This is the back shell of a child's remote control, 60,000 a year. Heights count from its outer back face, y along its middle. The top shell meets it at 21 mm, with an outline 121 mm long, from y = -59 at the wide end, where it is 62 mm wide, to y = 62 at the other, where it is 52. A circuit board lies at 23 mm and is pressed hard by fingers; the top's 5.4 mm screw bosses pass through 5.8 mm holes in it and end at 23 mm, to take 2.6 mm screws at (±20, -41), (±16, 45.5) and (0, -5.5). Two AA cells lie side by side round y = 8, with thin plate contacts 2.7 mm deep at each end, of 0.2 mm strip with a barb on each edge. Their door is 1.8 mm thick, 38.7 mm wide, from y = -29.7 to 40.7, with an 8 mm tab at the far end and a locking screw at y = -25.5. A slide switch at y = 50, with holes 19 mm apart, has its plate at 12.3 mm and its lever's tip at 0.3 mm. A 3 mm infrared lamp looks out at the wide end, on the seam.

The cells take most of the depth, so the layout starts with them. Their bay opens to the back and its roof lies at 16.6 mm, which leaves the cells 0.4 mm clear of the door. Moulded as part of the ABS shell, the bay needs no second piece, and everything draws straight up and down. T-shaped posts in it keep the contacts' edges in place. At their foot these posts stand 0.8 mm off the bay's end walls (POST_NIP), over a height of 2.5 mm. A gap of 0.15 mm would wedge the 0.2 mm strip, but a blade of mould steel so thin would bend or break. So the contacts' barbs, which bite about 0.17 mm into the posts, hold them, and the cells press them against the wall.

The board must not sag under the keys. Five screw posts carry it at 23 mm, and four ribs on the bay's roof hold it up between them. The middle screw goes in through the bay, between the two cells, so its head is hidden.

The door lies flush in a 1.8 mm recess with a ledge behind it, cut by a 9 mm gap for the tab. The switch's lever sits in a dish 2 mm deep, where a knock can't move it. Round the seam runs a lip 0.8 mm wide and 1 mm high that lines up the halves, broken only for the lamp. The outer walls are 2 mm thick, those of the bay and the dish 1.6 mm.

CAD program (FreeCAD, mm):

```python
"""Remote bottom."""

import math
import FreeCAD as App
import Part
from FreeCAD import Vector

WALL = 2.0
RIB = 1.4
DRAFT = 1.0  # degrees, for the switch's dish; the outer walls have twice this
FINE_DRAFT = 0.6  # ribs, bosses and bores
COVE, ROOT = WALL / 2, RIB / 2  # inside radii along the bay's sides, and under the link contact
PILOT, PILOT_DEPTH, SCREW_HOLE = 2.05, 14, 2.8
BOSS_D = 5.4
WELL_D = 8.0
WELL_BORE = 5.3
WELL_FLOOR = 1.8
DOOR_SCREW_L = 10
LIP_FROM = 1.1
LIP_TO = 1.9
LIP_HIGH = 1.0
CELL_L = 50.3
CELL_PITCH = 15
CELL_GAP = 2.7
BAY_L = CELL_L + 2 * CELL_GAP
DOOR = 1.8
DISH = 1.6
STRIP_TAG = (2.4, 4.6)
LINK_ARCH = 22  # a link contact stands on two feet, and spans the rounded corner of the bay between them
POST_HIGH, POST_WEB, POST_WIDE, POST_SLOT, POST_NIP = 12, 1.9, 4.4, 1.0, 0.8  # the T-posts that the contacts' barbs bite into; the nip, the gap at their foot, is as thick as the mould's steel needs
SWITCH_HOLES = 19
SWITCH_TRAVEL = 4
REMOTE_ENDS, REMOTE_SEAM, REMOTE_TOP, REMOTE_BOARD_Z = ((-28, 31), (36, 26)), 21, 34, 23
REMOTE_BAY_Y, REMOTE_BAY_Z, REMOTE_DOOR = 8, 16.6, (19.6, -30, 41)  # the door reaches so far past the bay that its tab hooks in behind the contacts
REMOTE_SWITCH_Y, REMOTE_SWITCH_Z = 50, 12.3
REMOTE_SCREWS = tuple((x, y, REMOTE_BOARD_Z) for x, y in ((-20, -41), (20, -41), (-16, 45.5), (16, 45.5), (0, -5.5)))
REMOTE_PROPS = tuple((x, y, REMOTE_BOARD_Z) for x in (-14.5, 14.5) for y in (8, 26))  # posts on the bay's roof carry the board under the keys
LAMP_Y = REMOTE_ENDS[0][0] - REMOTE_ENDS[0][1] + WALL + 1.1
X, Y, Z = Vector(1, 0, 0), Vector(0, 1, 0), Vector(0, 0, 1)
DOWN = Vector(0, 0, -1)
FAR = 90  # beyond any wall


def tan(degrees):
    return math.tan(math.radians(degrees))


def polar(radius, degrees):
    return radius * math.cos(math.radians(degrees)), radius * math.sin(math.radians(degrees))


def post(at, way, length, d, draft=FINE_DRAFT):
    """A round post or hole from a point along a way; it widens by its draft."""
    if draft:
        return Part.makeCone(d / 2, d / 2 + length * tan(draft), length, Vector(at), way)
    return Part.makeCylinder(d / 2, length, Vector(at), way)


def block(at, way, length, wide, high, draft=FINE_DRAFT):
    """A rib or pocket from the middle of its small end along an axis; it widens by its draft. Its sizes follow in the order x, y, z."""
    across = [v for v in (X, Y, Z) if abs(v.dot(way)) < 0.5][0]
    grow = length * tan(draft)
    w, h = wide / 2, high / 2
    wedge = Part.makeWedge(-w, 0, -h, -h - grow, -w - grow, w, length, h, h + grow, w + grow)
    wedge.Placement = App.Placement(Vector(at), App.Rotation(across, way, across.cross(way), "XYZ"))
    return wedge


def box(x0, x1, y0, y1, z0, z1):
    return Part.makeBox(abs(x1 - x0), abs(y1 - y0), abs(z1 - z0), Vector(min(x0, x1), min(y0, y1), min(z0, z1)))


def slab(points, way, length):
    """A flat outline, drawn out along a way."""
    points = [Vector(p) for p in points]
    return Part.Face(Part.makePolygon(points + points[:1])).extrude(way * length)


def cored(at, way, depth=PILOT_DEPTH, d=PILOT):
    """A hole from its mouth along a way; it narrows by its draft."""
    return post(at, way, depth, d, -FINE_DRAFT)


def boss(at, way, length=FAR):
    """A screw boss from its end along the screw's way, cored for the thread."""
    return post(at, way, length, BOSS_D).cut(cored(at, way))


def well(at, way, length=FAR):
    """The post that meets a boss from the side of the screw's head."""
    return post(at, way * -1, length, WELL_D)


def well_bore(at, way):
    """Room for the screw's head and the driver, and the hole in the well's floor."""
    bore = post(Vector(at) - way * WELL_FLOOR, way * -1, FAR, WELL_BORE)
    return bore.fuse(post(at, way * -1, 2 * WELL_FLOOR, SCREW_HOLE, 0))


REMOTE_CONTACTS = ((0, -1, 2), (0.5, 1, 1), (-0.5, 1, 1))


def bay_pocket(cells, contacts):
    """The room for cells side by side, with its floor on y = 0 and open toward +y, less the dividers and the T-posts between the contacts."""
    back = Vector(0, -1, 0)
    standing = [block(((k - cells / 2) * CELL_PITCH, 3.4, 0), back, 4, 1.2, 36) for k in range(1, cells)]
    for x, end in sorted({((x + s * span / 2) * CELL_PITCH, end) for x, end, span in contacts for s in (1, -1)}):
        standing += [block((x, POST_HIGH, end * (BAY_L / 2 - POST_SLOT / 2)), back, POST_HIGH + 1, POST_WEB, POST_SLOT + 1, 0.5),
                     block((x, POST_HIGH, end * (BAY_L / 2 - POST_SLOT - 0.6)), back, POST_HIGH + 1, POST_WIDE, 1, 0.5),
                     slab([(x - POST_WIDE / 2, y, end * (BAY_L / 2 - gap)) for y, gap in ((-1, POST_NIP), (2.5, POST_NIP), (8, POST_SLOT + 0.3), (-1, POST_SLOT + 0.3))], X, POST_WIDE)]
    pocket = block((0, 0, 0), Y, 20, cells * CELL_PITCH + 0.4, BAY_L)
    floor, half = [e for e in pocket.Edges if abs(e.CenterOfMass.y) < 0.01], LINK_ARCH / 2 - 0.3
    coved = pocket.makeFillet(ROOT, [e for e in floor if e.BoundBox.XLength > 1])
    standing += [box(x * CELL_PITCH - half, x * CELL_PITCH + half, -1, 1, end * (BAY_L / 2 - 1), end * BAY_L).cut(coved) for x, end, span in contacts if span == 2]  # coves under the link contacts
    return pocket.makeFillet(COVE, [e for e in floor if e.BoundBox.ZLength > 1]).cut(standing)


def tag_slots(contacts):
    """The end contacts' solder tags pass through the bay's floor."""
    return [block((x * CELL_PITCH, 0, end * (BAY_L / 2 - 0.45)), Vector(0, -1, 0), 3, STRIP_TAG[0] + 0.6, 1, 0) for x, end, span in contacts if span == 1]


def remote_slope():
    """The angle in degrees by which the straight sides lean in toward the smaller end."""
    (y0, r0), (y1, r1) = REMOTE_ENDS
    return math.degrees(math.asin((r0 - r1) / (y1 - y0)))


def remote_outline(less=0.0):
    (y0, r0), (y1, r1) = REMOTE_ENDS
    a = remote_slope()
    p, q = ([Vector(s * x, y + dy, 0) for s in (1, -1)] for y, (x, dy) in ((y0, polar(r0 - less, a)), (y1, polar(r1 - less, a))))
    curves = [Part.Arc(p[1], Vector(0, y0 - r0 + less, 0), p[0]), Part.LineSegment(p[0], q[0]),
              Part.Arc(q[0], Vector(0, y1 + r1 - less, 0), q[1]), Part.LineSegment(q[1], p[1])]
    return Part.Face(Part.Wire([c.toShape() for c in curves]))


def remote_form(inset=0.0):
    """The lower half's form: a part of a cone at each end, and a slab along each side between them."""
    (y0, r0), (y1, r1) = REMOTE_ENDS
    a = remote_slope()
    high = REMOTE_SEAM - inset + bool(inset)
    less = inset + high * tan(2 * DRAFT)  # at the bottom
    parts = []
    for y, r, start, sweep in ((y0, r0, 180 - a, 180 + 2 * a), (y1, r1, a, 180 - 2 * a)):
        centre = Vector(0, y, inset)
        parts.append(Part.makeCone(r - less, r - inset, high, centre, Z, sweep).rotated(centre, Z, start))
    c, s = polar(1, a)
    foot = Vector(0, y0, inset)
    for side in (1, -1):
        out, along = Vector(side * c, s, 0), Vector(-side * s, c, 0)
        parts.append(slab([foot, foot + out * (r0 - less), foot + out * (r0 - inset) + Z * high, foot + Z * high], along, (y1 - y0) * c))
    form = parts[0].fuse(parts[1:]).removeSplitter().Solids[0]
    return form.makeFillet(6 - inset, [e for e in form.Edges if abs(e.CenterOfMass.z - inset) < 0.01])


def remote_rim(z, high, outer, inner):
    """A band round the seam, between two insets."""
    rim = remote_outline(outer).extrude(Z * high).cut(remote_outline(inner).extrude(Z * high))
    return rim.translated(Z * z)


def lamp_hole():
    """The infrared lamp looks out at the seam."""
    return post((0, REMOTE_ENDS[0][0] - REMOTE_ENDS[0][1] - 2, REMOTE_SEAM), Y, 8, 3.2, 0)


REMOTE_BAY = App.Placement(Vector(0, REMOTE_BAY_Y, REMOTE_BAY_Z), App.Rotation(X, -90)).toMatrix()
REMOTE_DOOR_SCREW = (0, REMOTE_DOOR[1] + 4.5, DOOR + DISH)
REMOTE_SWITCH_SCREWS = tuple((s * SWITCH_HOLES / 2, REMOTE_SWITCH_Y, REMOTE_SWITCH_Z) for s in (1, -1))


def switch_dish(more=0.0):
    """The remote's switch lies sunk in its back."""
    return block((0, REMOTE_SWITCH_Y, WALL + more), DOWN, WALL + more, 12.6 + 2 * more, 8 + 2 * more, DRAFT)


def remote_tab_way(y0, y1, z):
    """A stretch of the gap for the door's tab, through the bay's end wall and the door's ledge."""
    return box(-4.5, 4.5, y0, y1, z, DOOR + 3)


def remote_hollows():
    half, y0, y1 = REMOTE_DOOR
    recess = box(-half, half, y0, y1, -1, DOOR)
    recess = recess.makeFillet(2, [e for e in recess.Edges if e.BoundBox.ZLength > 1])
    return [bay_pocket(2, REMOTE_CONTACTS).transformed(REMOTE_BAY), recess,
            post(REMOTE_DOOR_SCREW, DOWN, 3, WELL_D + 0.4, 0), post(REMOTE_DOOR_SCREW, Z, DOOR_SCREW_L - 0.5, PILOT, 0),
            remote_tab_way(REMOTE_BAY_Y + BAY_L / 2 - POST_SLOT, y1, 0)]


half, y0, y1 = REMOTE_DOOR
ledge = box(-half - RIB, half + RIB, y0 - RIB, y1 + RIB, -1, 2 * DOOR).cut(remote_tab_way(y1, y1 + RIB, -1))

room = remote_form(WALL)
room = room.cut([block((0, REMOTE_BAY_Y, REMOTE_BAY_Z + 1.6), DOWN, 20, 2 * CELL_PITCH + 3.6, BAY_L + 3.2), ledge])
room = room.cut([*(well(p, Z) for p in REMOTE_SCREWS[:-1]), post(Vector(REMOTE_DOOR_SCREW) + Z * 11, DOWN, 12, BOSS_D), post(Vector(REMOTE_DOOR_SCREW) + Z * 1.6, DOWN, 4, WELL_D + 3.6, 0)])
room = room.cut([switch_dish(1.6), *(boss(p, DOWN) for p in REMOTE_SWITCH_SCREWS)]).removeSplitter()

bottom = remote_form().cut(room)
bottom = bottom.fuse([*(well(p, Z, 6) for p in REMOTE_SCREWS), *(block(p, DOWN, 5.5, RIB, 7) for p in REMOTE_PROPS)]).removeSplitter()
bottom = bottom.fuse(remote_rim(REMOTE_SEAM - 0.3, LIP_HIGH + 0.3, LIP_FROM, LIP_TO).cut(box(-2.5, 2.5, LAMP_Y - 5, LAMP_Y, REMOTE_SEAM - 1, REMOTE_TOP))).removeSplitter()
bottom = bottom.cut([*remote_hollows(), *(well_bore(p, Z) for p in REMOTE_SCREWS), *(slot.transformed(REMOTE_BAY) for slot in tag_slots(REMOTE_CONTACTS))])
bottom = bottom.cut([lamp_hole(), switch_dish(), block((0, REMOTE_SWITCH_Y, 2 * WALL), DOWN, WALL + 0.5, 4.6 + SWITCH_TRAVEL, 3.8)])

result = bottom.removeSplitter()
Part.show(result)
```
